A safety laser scanner that watches the floor for feet hangs under the 40 mm square cross rail of a conveyor's leg frame, and this part holds it there. The scanner weighs 1.15 kg, is 110 mm square and 120 mm high, and has two M6 threads in its top, 84 mm apart and centred, 12 mm deep; nothing may hang beside it, since it looks out over 275 degrees, and a boot may strike it with 500 N at mid-height. We build 60 a year.

Nothing may hang beside the scanner, which rules out a cradle or side cheeks. What remains is a flat plate between rail and scanner.

I set the two screws across the rail. At 42 mm from the middle they clear the rail's edge, 20 mm out, so their heads are reached from above on both sides and the scanner can be changed without touching the frame. The plate itself is welded to the rail's underside.

It is 110 mm square, the same as the scanner's top, with 8 mm corners and two 6.6 mm holes, laser-cut from 6 mm S235. A kick of 500 N acts 66 mm below the plate's top and makes 33 N m. Even if one side took all of it, bending at the rail's edge would be 33,000 / 660 = 50 MPa. An M6 × 16 screw then enters the scanner by 10 mm of its 12.

CAD program (FreeCAD, mm):

```python
"""Scanner plate."""

import FreeCAD as App
import Part
from FreeCAD import Vector

CLEAR = {3: 3.4, 4: 4.5, 5: 5.5, 6: 6.6, 8: 9, 10: 11, 12: 13.5, 16: 17.5}  # ISO 273, medium
BRACKET_T = 6
SCANNER_W = 110
SCANNER_SCREWS = [(-42, 0), (42, 0)]


def make_scanner_plate():
    plate = Part.makeBox(SCANNER_W, SCANNER_W, BRACKET_T, Vector(-SCANNER_W / 2, -SCANNER_W / 2, 0))
    corners = [e for e in plate.Edges if abs(e.CenterOfMass.z - BRACKET_T / 2) < 0.01]
    plate = plate.makeFillet(8, corners)
    holes = [Part.makeCylinder(CLEAR[6] / 2, BRACKET_T + 2, Vector(x, y, -1)) for x, y in SCANNER_SCREWS]
    return plate.cut(holes)


result = make_scanner_plate()
Part.show(result)
```
